Between the brush motor of a robot vacuum and its output gear runs one intermediate gear, at about 2,100 rpm, on a fixed steel pin of 3 mm. In mm from the motor's face, the thrust pads on its pin stand at 2.2 and 12.5. The motor's brass pinion has 12 teeth of module 0.7, 19.95 mm away, between 2.3 and 7.3, and is to be slowed 3.75 times. The acetal output gear has 32 teeth of module 0.8, 20 mm away on the opposite side, between 7.9 and 11.9. Its shank, up to 6.85 thick, runs on down past the first mesh. The brass pinion's teeth are shifted out by 0.3 of their module, the output gear's in by 0.3. A jam puts 9 N on the first mesh and 20 N on the second. The case is greased and closed. Quantity: 50,000 a year.

Both meshes follow from their partners: a wheel of 45 teeth, module 0.7, and a pinion of 18, module 0.8, moulded as one so that they cannot slip on each other. The material is PA6, because the output gear is acetal, and unlike plastics wear less on each other.

The wheel spans 2.8 to 6.6, inside the brass pinion's length, so it keeps its full contact as it floats endwise, and lies 1.3 from the output gear's teeth. Its tips, at a radius of 16.24, pass that gear's shank with 20 - 16.24 - 3.43 = 0.33 to spare, of which the play in both bearings can take half. The pinion runs up to 12.2. With a short hub below, the gear is 9.9 long and has 0.4 of play between the pads.

Even walls keep the teeth true. The wheel's web is 2 thick. The pinion is cored from its end by a ring-shaped pocket, which leaves about 1.6 under its teeth and a separate slim tube round the 3.15 bore. A dish on each side of the web, 0.9 deep and reaching in only to a radius of 8.5, would leave a solid ring 3.8 wide and 3.8 high at the pinion's foot, nearly twice the web, which invites voids and uneven shrinkage. So the wheel is dished on the underside alone, 1.8 deep and in to a radius of 6.7; that leaves 2 beside the core and 3.8 - 1.8 = 2 above the dish, which is the web.

CAD program (CadQuery, mm):

```python
"""Brush idler."""

import math
import cadquery as cq

DRAFT = 0.7
PLANE_1 = (2.3, 7.3)
HUB_ENDS = (2.3, 12.2)
FIRST_WHEEL = (PLANE_1[0] + 0.5, PLANE_1[1] - 0.7)  # narrower than the motor's pinion
WEB = 2  # between a gear's hub and its rim
SHIFT, BACKLASH = 0.3, 0.12  # in modules, for each gear
RUN = 0.15
BRUSH_FIRST, BRUSH_LAST = (0.7, 12, 45), (0.8, 18, 32)
SECOND_PIN = 3


def tan(degrees):
    return math.tan(math.radians(degrees))


def polar(r, degrees):
    return r * math.cos(math.radians(degrees)), r * math.sin(math.radians(degrees))


def tip_r(stage, wheel=True):
    module, pinion, teeth = stage
    return module * (teeth / 2 + 1 - SHIFT if wheel else pinion / 2 + 1 + SHIFT)


def root_r(stage):
    return tip_r(stage) - 2.25 * stage[0]


def teeth(stage, z, wheel=True):
    """Involute teeth of 20 degrees, the first on +x; pinions are shifted out, wheels in."""
    module, count, shift = stage[0], stage[2 if wheel else 1], -SHIFT if wheel else SHIFT
    base, tip = module * count / 2 * math.cos(math.radians(20)), tip_r(stage, wheel)
    root = tip - 2.25 * module

    def involute(r):
        a = math.acos(min(base / r, 1))
        return math.degrees(math.tan(a) - a)

    def half(r):
        return (
            math.degrees((math.pi / 2 + 2 * shift * tan(20) - BACKLASH) / count)
            + involute(module * count / 2)
            - involute(r)
        )

    start = max(base, root + 0.1 * module)
    radii = (start, 0.55 * start + 0.45 * tip, tip)
    outline = cq.Workplane("XY").workplane(offset=z).moveTo(*polar(start, -half(start)))
    for k in range(count):
        angle, after = 360 * k / count, 360 * (k + 1) / count
        rising, falling = ([polar(r, angle + side * half(r)) for r in radii] for side in (-1, 1))
        outline = (
            outline.threePointArc(rising[1], rising[2])
            .lineTo(*falling[2])
            .threePointArc(falling[1], falling[0])
            .lineTo(*polar(root, angle + half(start) + 15 / count))
            .lineTo(*polar(root, after - half(start) - 15 / count))
            .lineTo(*polar(start, after - half(start)))
        )
    return outline.close()


wheel = BRUSH_FIRST
pinion = BRUSH_LAST
pin = SECOND_PIN

low, high = HUB_ENDS
z0, z1 = FIRST_WHEEL
pinion_r = pinion[0] * pinion[1] / 2

# One dish, from below, reaches in under the pinion's teeth, so that no thick ring stands at their foot
dish = (
    cq.Workplane("XY")
    .workplane(offset=z0)
    .circle(root_r(wheel) - 2)
    .circle(pinion_r - 0.5)
    .extrude(z1 - WEB - z0)
)

# The hub is cored round its bearing
floor = z0 + 2
narrowing = (high - floor) * tan(DRAFT)
core_outer, core_inner = pinion_r - 2.4, pin / 2 + 1.3
core = (
    cq.Workplane("XZ")
    .polyline(
        [
            (core_inner, high),
            (core_outer, high),
            (core_outer - narrowing, floor),
            (core_inner + narrowing, floor),
        ]
    )
    .close()
    .revolve(360, (0, 0), (0, 1))
)

hub = cq.Workplane("XY").workplane(offset=low).circle((pin + 2.6) / 2).extrude(z0 - low)
bore = cq.Workplane("XY").workplane(offset=low).circle((pin + RUN) / 2).extrude(high - low)

result = (
    teeth(wheel, z0)
    .extrude(z1 - z0)
    .cut(dish)
    .union(teeth(pinion, z1, False).extrude(high - z1))
    .union(hub)
    .cut(core)
    .cut(bore)
)
```
